This link joins a robot's shoulder to its elbow. Sizes in mm: z runs from the shoulder axis to the elbow axis at 860; both lie along y, which counts from the robot's middle plane to its left; x is forward.

- Shoulder reducer, y −116: spigot 250; M16, twelve on 196, six on 138, in three groups round 30, 150 and 270° from x toward z; a dowel of 10, 98 above the axis.
- Elbow reducer, y −108: spigot 172; M12, twelve on 142, six on 100, in three groups at the same angles; a dowel of 10, 71 above the axis.
- A 54 conduit runs along the link, sheltered, in two holders at z 381 and 539, each with two M6 threads 64 apart.
- Two buffers, 64 × 48, stand at x ±32, z 253, y −50, tilted 26° down, each on two M8 screws 24 apart along y. Each takes 32 kN from a cast lug of the robot's turret, which has 1.2° of draft.
- The elbow's buffers land at y −54, 158–238 below its axis, near x −15 and x 25–45.
- A mastering gauge's 6 mm pin enters the front at x 149, y −135, z 0 and the back at x −107.5, y −122, z 860.

Peaks: 7,800 N m at the shoulder, 4,000 at the elbow. Beyond it hang 185 kg, 0.2 m to one side. 400 a year.

The side load twists the link with 185 × 9.81 × 0.2 = 360 N m while it bends, so it wants a closed section. Ductile iron, sand-cast round a core, gives a box, and the core's space becomes the conduit's tunnel. The tunnel opens in a mouth at each hub. The lips are rounded to 6 mm where the conduit may lean on them.

Through the same mouths a key reaches all the reducer bolts. The 18 at the shoulder share the peak torque at about 5 kN each.

The link tapers from 150 mm half width at the shoulder to 121 at the elbow, as the moment falls. On the inner side a 12 mm web carries diagonal ribs between pockets: depth without a solid wall.

One cast lug backs both shoulder buffers, so their force goes straight into the body. A second, below the elbow, has a face for each elbow buffer at its stop angle. Both pilots are bored from the inner side in one clamping, so that the two axes stay parallel.

The part in FreeCAD (millimetres):

```python
"""Upper arm."""

import math

import FreeCAD as App
import Part
from FreeCAD import Vector

ARM_LENGTH = 860
TRAVEL = {1: (-180, 180), 2: (-60, 125), 3: (-90, 75), 4: (-2700, 2700), 5: (-123, 123), 6: (-2700, 2700)}  # axis 3 counts from the forearm square to the arm
WAY = {"+X": (1, 0, 0), "-X": (-1, 0, 0), "+Y": (0, 1, 0), "-Y": (0, -1, 0), "+Z": (0, 0, 1), "-Z": (0, 0, -1)}
PITCH = {3: 0.5, 4: 0.7, 5: 0.8, 6: 1, 8: 1.25, 10: 1.5, 12: 1.75, 16: 2}
CLEARANCE = {3: 3.4, 4: 4.5, 5: 5.5, 6: 6.6, 8: 9, 10: 11, 12: 13.5, 16: 17.5}
STOCK = 3
DRAFT = 1.2
DOWEL_LENGTH = {6: 12, 8: 20, 10: 24}
CENTRE = (0, 0)


def point(way, spot, level):
    """A spot (y, z), (x, z) or (x, y) at a level along X, Y or Z."""
    u, v = spot
    return Vector(*{"X": (level, u, v), "Y": (u, level, v), "Z": (u, v, level)}[way[1]])


def polar(radius, angle, centre=CENTRE):
    return centre[0] + radius * math.cos(math.radians(angle)), centre[1] + radius * math.sin(math.radians(angle))


def bolt_groups(d, middles, offsets, centre=CENTRE):
    return [polar(d / 2, middle + offset, centre) for middle in middles for offset in offsets]


def corners(width, height, centre=CENTRE):
    return [(centre[0] + a * width / 2, centre[1] + b * height / 2) for a, b in ((1, 1), (-1, 1), (-1, -1), (1, -1))]


def revolved(outline, way, spot=CENTRE, level=0):
    """The solid that an outline of (radius, height) sweeps about the axis through that point along way."""
    base, axis = point(way, spot, level), Vector(*WAY[way])
    side = Vector(*WAY["+Y" if way[1] == "X" else "+X"])
    points = [base + side * r + axis * z for r, z in outline]
    return Part.Face(Part.makePolygon(points + points[:1])).revolve(base, axis, 360)


def holes(way, spots, level, d, depth, kind="drill", rise=0):
    """Holes whose mouths lie at level and open toward way. kind: drill, flat (a counterbore), ream or tap (blind). rise: metal that stands above the mouth."""
    r, top = d / 2, rise + 0.5
    outline = [(0, top), (r, top), (r, -depth), (0, -depth)]
    if kind == "tap":
        core, floor = (d - PITCH[d]) / 2, -depth - 3 * PITCH[d]
        outline[3:] = [(core, -depth), (core, floor), (0, floor - core * math.tan(math.radians(20)))]
    if kind == "ream":  # it ends in the drill's point
        outline[3] = (0, -depth - 0.3 * d)
    return [revolved(outline, way, spot, level) for spot in spots]


def bore(way, spot, level, d, depth, lead=0.8):
    """A bore with a lead-in at its mouth."""
    r, top = d / 2, 0.5
    return [revolved([(0, top), (r + lead, top), (r + lead, 0), (r, -lead), (r, -depth), (0, -depth)], way, spot, level)]


def seat(way, spot, level, d, rise=8):
    """A round face at level, cleared to rise above it."""
    return [Part.makeCylinder(d / 2, rise, point(way, spot, level), Vector(*WAY[way]))]


def dowel_hole(way, spot, level, d):
    """One half of the seat of the dowel that clocks a joint"""
    return holes(way, [spot], level, d, DOWEL_LENGTH[d] / 2 + 1, "ream")


def zero_seat(way, spot, level, depth=10):
    """Both links of an axis have one. The mastering gauge's two pins enter them only when the axis stands at zero"""
    return holes(way, [spot], level, 6, depth, "ream", 2)


def drafted(outline, parting, front, back=0, taper=DRAFT):
    """An outline on the parting plane y = parting, drawn with draft to both sides: front is -Y."""
    halves = []
    for reach in (-front, back):
        if reach:
            inset = abs(reach) * math.tan(math.radians(taper))
            halves.append(Part.makeLoft([outline(parting, 0), outline(parting + reach, inset)], True, True))
    return halves[0].fuse(halves[1]) if len(halves) > 1 else halves[0]


def outline_of(spots, corner):
    """An outline through the spots (x, z), anticlockwise, with round corners."""
    def wire(y, inset):
        points = [Vector(u, y, v) for u, v in spots]
        normals = []
        for a, b in zip(points, points[1:] + points[:1]):
            along = (b - a).normalize()
            normals.append(Vector(-along.z, 0, along.x))
        r = corner - inset
        arcs = []
        for i, p in enumerate(points):
            m, n = normals[i - 1], normals[i]
            middle = p + (m + n) * (corner / (1 + m.dot(n)))
            arcs.append((middle - m * r, middle - (m + n).normalize() * r, middle - n * r))
        edges = []
        for arc, following in zip(arcs, arcs[1:] + arcs[:1]):
            edges += [Part.Arc(*arc).toShape(), Part.makeLine(arc[2], following[0])]
        return Part.Wire(edges)
    return wire


def belt_outline(a, radius_a, b, radius_b):
    """Two circles and the tangents that join them."""
    heading = math.degrees(math.atan2(b[1] - a[1], b[0] - a[0]))
    side = math.degrees(math.acos((radius_a - radius_b) / math.dist(a, b)))

    def arc_points(y, radius, turns, centre):
        spots = [polar(radius, heading + turn, centre) for turn in turns]
        return [Vector(u, y, v) for u, v in spots]

    def wire(y, inset):
        rear = arc_points(y, radius_a - inset, (side, 180, -side), a)
        front = arc_points(y, radius_b - inset, (-side, 0, side), b)
        return Part.Wire([Part.Arc(*rear).toShape(), Part.makeLine(rear[2], front[0]), Part.Arc(*front).toShape(), Part.makeLine(front[2], rear[0])])
    return wire


def tangent_arc(start, end, tangent):
    """The arc from start to end that sets off along tangent."""
    length = (end - start).Length
    chord, along = (end - start).normalize(), Vector(tangent).normalize()
    middle = start + (chord + along) * (length / (2 * (1 + chord.dot(along))))
    return Part.Arc(start, middle, end).toShape()


BUFFER_SIZE, BUFFER_REACH, BUFFER_LEAN, BUFFER_OFFSET, BUFFER_Y = (64, 48, 45), 242, 26, 37, -50
OVERTRAVEL = 1


def buffer_line(end, back, half, turn=0, centre=CENTRE):
    """The inner and outer end of a line so far behind the face of the buffer for that end of the range, with the arm turned by turn."""
    side = (-1, 1)[end]
    heading = 90 - turn - side * BUFFER_LEAN
    return [polar(BUFFER_REACH + along, heading, polar(BUFFER_OFFSET + back, heading + side * 90, centre)) for along in (-half, half)]


HOLDER_BOLTS = 64
HUB2_Y, HUB2_PILOT, HUB2_SEAT = -116, 250, -160
HUB3_Y, HUB3_PILOT, HUB3_SEAT = -108, 172, -150
HUB2_BOLTS = bolt_groups(196, (30, 150, 270), (-28, -9.5, 9.5, 28)) + bolt_groups(138, (30, 150, 270), (-14, 14))
HUB3_BOLTS = bolt_groups(142, (30, 150, 270), (-28, -9.5, 9.5, 28)) + bolt_groups(100, (30, 150, 270), (-14, 14))
HUB2_DOWEL = (0, 98)
HUB3_DOWEL = (0, 71)
ARM_PARTING, ARM_INNER, ARM_OUTER, ARM_WEB = -178, -112, -304, -168
FOOT_END_R, HEAD_END_R, ARM_WALL, HEAD_RIM, HEAD_BOSS = 150, 121, 12, -150, -104
AXIS3 = (0, ARM_LENGTH)
BUFFER_BOLTS = [(0, v) for v in (-12, 12)]
BUFFER_HOLES = holes("+Z", BUFFER_BOLTS, 0, 8, 15, "tap")
TRUSS, WEB_T = (286, 402, 518, 634, 750), 12
ARM_HOLDERS = [(0, 381), (0, 539)]  # the conduit's holders on the tunnel's floor
ARM_HOLDER_BOLTS = [(x + u, z) for x, z in ARM_HOLDERS for u in (-HOLDER_BOLTS / 2, HOLDER_BOLTS / 2)]
STOP_Y, STOP_SIZE, STOPS = -54, (44, 38, 36), [(-182, 54), (206, 22)]  # the elbow's two buffers, and their seats (x, z) on the housing
LUG_REACH = 158, 238  # of the arm's lug from axis 3


def at_elbow(spots):
    return [(u, ARM_LENGTH + v) for u, v in spots]


def arm_half(z):
    return FOOT_END_R + (HEAD_END_R - FOOT_END_R) * z / ARM_LENGTH


ARM_CUTS = [
    # Shoulder face and pilot
    seat("+Y", CENTRE, ARM_INNER, 2 * FOOT_END_R - 10),
    bore("+Y", CENTRE, ARM_INNER, HUB2_PILOT, ARM_INNER - HUB2_Y),
    # Elbow face and pilot
    seat("+Y", AXIS3, HEAD_BOSS, 226),
    bore("+Y", AXIS3, HEAD_BOSS, HUB3_PILOT, HEAD_BOSS - HUB3_Y),
    # Holder screws
    holes("+Y", ARM_HOLDER_BOLTS, ARM_WEB + WEB_T, CLEARANCE[6], WEB_T),
    # Shoulder bolt seats and bolts
    holes("-Y", HUB2_BOLTS, ARM_WEB, 36, HUB2_SEAT - ARM_WEB, "flat"),
    holes("-Y", HUB2_BOLTS, HUB2_SEAT, CLEARANCE[16], HUB2_Y - HUB2_SEAT),
    # Elbow bolt seats and bolts
    holes("-Y", at_elbow(HUB3_BOLTS), ARM_WEB, 28, HUB3_SEAT - ARM_WEB, "flat"),
    holes("-Y", at_elbow(HUB3_BOLTS), HUB3_SEAT, CLEARANCE[12], HUB3_Y - HUB3_SEAT),
    dowel_hole("+Y", HUB2_DOWEL, HUB2_Y, 10),
    dowel_hole("+Y", *at_elbow([HUB3_DOWEL]), HUB3_Y, 10),
    zero_seat("+X", (-135, 0), FOOT_END_R - 1),
    zero_seat("-X", (-122, ARM_LENGTH), -107.5),
]


def arm_section(z, inset=0, back=ARM_PARTING + 10):
    """The outer face of the arm at a height: crowned, with bevelled corners."""
    half, top = arm_half(z) - inset, ARM_OUTER + inset
    edge = -half - (0 if inset else 8)
    left = [Vector(edge, back, z), Vector(edge, top + 44, z), Vector(-half + 8, top + 18, z), Vector(-half + 24, top + 9, z)]
    right = [Vector(-p.x, p.y, p.z) for p in left[::-1]]
    crown = Part.Arc(left[3], Vector(0, top, z), right[0]).toShape()
    return Part.Wire([*Part.makePolygon(left).Edges, crown, *Part.makePolygon([*right, left[0]]).Edges])


def lug_face(end):
    """The side of the arm's lug on which a buffer lies flat, just past that end of axis 3's range."""
    angle, tip = math.radians(TRAVEL[3][end] + (-OVERTRAVEL, OVERTRAVEL)[end]), STOPS[end][1] - STOP_SIZE[2]
    return at_elbow([((tip + reach * math.cos(angle)) / math.sin(angle), -reach) for reach in LUG_REACH])


def buffer_seat(end):
    """The flank of the arm's shoulder lug on which that buffer stands. It has the draft of the turret's lug, so that the buffer meets it flat."""
    side, ((x, z), _) = (-1, 1)[end], buffer_line(end, BUFFER_SIZE[2], 0)
    turn = App.Rotation(Vector(0, 1, 0), side * (90 + BUFFER_LEAN)) * App.Rotation(Vector(1, 0, 0), -DRAFT)
    return App.Placement(Vector(x, BUFFER_Y, z), turn)


def arm_outside():
    def across(*spots):
        return [Vector(-200, y, z) for y, z in spots]

    # the outer shell runs out toward both hubs
    foot = across((-310, 158), (-262, 88), (-204, 4))
    inner = across((-194, -30), (-194, -170), (-60, -170), (-60, 1000), (ARM_PARTING - 4, 1000), (ARM_PARTING - 4, 835))
    head = across((-222, 768), (-310, 722), (-310, 158))
    ends = Part.Face(Part.Wire([
        *Part.makePolygon(foot).Edges,
        tangent_arc(foot[-1], inner[0], Vector(0, 58, -84)),
        *Part.makePolygon(inner).Edges,
        tangent_arc(inner[-1], head[0], Vector(0, 0, -1)),
        *Part.makePolygon(head).Edges,
    ])).extrude(Vector(400, 0, 0))

    part = drafted(belt_outline(CENTRE, FOOT_END_R, AXIS3, HEAD_END_R), ARM_PARTING, 130, ARM_INNER - ARM_PARTING, 1.5)
    part = part.common(ends)
    crown = Part.makeLoft([arm_section(z) for z in (-10, 800)], True, True)
    part = part.cut(Part.makeBox(400, 120, 790, Vector(-200, -350, 0)).cut(crown))
    # the inner face steps back round the elbow's boss
    step = across((ARM_INNER + 1, 772), (ARM_INNER + 1, 1000), (HEAD_RIM, 1000), (HEAD_RIM, 835))
    part = part.cut(Part.Face(Part.makePolygon(step + step[:1])).extrude(Vector(400, 0, 0)))
    part = part.fuse(revolved([(0, -160), (113, -160), (111, -148), (108, -142), (107, HEAD_BOSS + STOCK), (0, HEAD_BOSS + STOCK)], "+Y", AXIS3)).removeSplitter()
    part = part.fuse(revolved([(0, -120), (141, -120), (140, ARM_INNER + STOCK), (0, ARM_INNER + STOCK)], "+Y")).removeSplitter()
    # the truss: pockets between diagonal ribs
    for k, z in enumerate(TRUSS[:-1]):
        low, high, side = z + 6, TRUSS[k + 1] - 6, (-1) ** k
        a, b = side * (arm_half(low) - ARM_WALL - 2), side * (arm_half(high) - ARM_WALL - 2)
        for pocket in ([(-a + 16 * side, low), (a, low), (b, high - 7)], [(b - 16 * side, high), (-b, high), (-a, low + 7)]):
            sand = outline_of(pocket[::side], 8)
            part = part.cut(drafted(sand, ARM_INNER + 1, ARM_INNER + 1 - ARM_WEB - WEB_T, taper=2))
    # the lug that backs the shoulder's buffers
    root = ARM_INNER - 2
    rear, front = (buffer_line(end, BUFFER_SIZE[2] - (BUFFER_Y - root) * math.tan(math.radians(DRAFT)), BUFFER_SIZE[0] / 2 + 5) for end in (0, 1))
    part = part.fuse(drafted(outline_of(front + rear[::-1], 3), root, 0, BUFFER_Y + BUFFER_SIZE[1] / 2 + 1 - root)).removeSplitter()
    part = part.fuse(drafted(outline_of(corners(44, 20, (0, 8 - FOOT_END_R)), 2), ARM_PARTING, 12, 28, 1)).removeSplitter()  # the gate's pad
    # the lug that the elbow's buffers meet
    lug = drafted(outline_of(lug_face(0) + lug_face(1)[::-1], 5), ARM_WEB + 6, 0, STOP_Y + STOP_SIZE[1] / 2 - ARM_WEB - 6, 1)
    return part.fuse(lug).removeSplitter()


def mouth_outline(arc, spline):
    """A closed wire on the tunnel's floor: an arc and a spline, and the lines that join them."""
    arc, spline = ([Vector(u, ARM_WEB, v) for u, v in spots] for spots in (arc, spline))
    curve = Part.BSplineCurve()
    curve.interpolate(spline)
    return Part.Wire([Part.Arc(*arc).toShape(), Part.makeLine(arc[2], spline[0]), curve.toShape(), Part.makeLine(spline[-1], arc[0])])


def arm_room():
    """The tunnel for the conduit, with its two mouths round the hubs."""
    r = FOOT_END_R - ARM_WALL - 3
    lower = mouth_outline([(-r, 0), (0, -r), (r, 0)], [(r - 14, 128), (62, 228), (0, 262), (-62, 228), (14 - r, 128)])
    r = HEAD_END_R - ARM_WALL - 3
    upper = mouth_outline([(r, ARM_LENGTH), (0, ARM_LENGTH + r), (-r, ARM_LENGTH)], [(4 - r, 740), (-56, 664), (0, 638), (56, 664), (r - 4, 740)])

    part = Part.makeLoft([arm_section(z, ARM_WALL - 2, ARM_WEB) for z in (135, 735)], True, True)
    for floor, centre in ((lower, CENTRE), (upper, AXIS3)):
        shrink = floor.copy()
        shrink.scale(0.95, Part.Face(floor).CenterOfMass)
        shrink.translate(Vector(0, ARM_OUTER - 16 - ARM_WEB, 0))
        part = part.fuse(Part.makeLoft([floor, shrink], True, True)).removeSplitter()
        part = part.cut(revolved([(0, -ARM_WEB - 1), (33, -ARM_WEB - 1), (30, -ARM_WEB + 4), (28, -ARM_WEB + 17), (25, -ARM_WEB + 20), (0, -ARM_WEB + 20)], "-Y", centre))
    lips = []
    for edge in part.Edges:
        middle = edge.valueAt(edge.getParameterByLength(edge.Length / 2))
        if abs(middle.x) < 1 and ARM_OUTER < middle.y < ARM_OUTER + ARM_WALL:
            lips.append(edge)
    return part.makeFillet(6, lips)  # where the conduit's loops may lean on the mouths


part = arm_outside().cut(arm_room())
for solids in ARM_CUTS:
    part = part.cut(solids)
part = part.cut([hole.transformed(buffer_seat(end).toMatrix()) for end in (0, 1) for hole in BUFFER_HOLES])

result = part.removeSplitter()
Part.show(result)
```
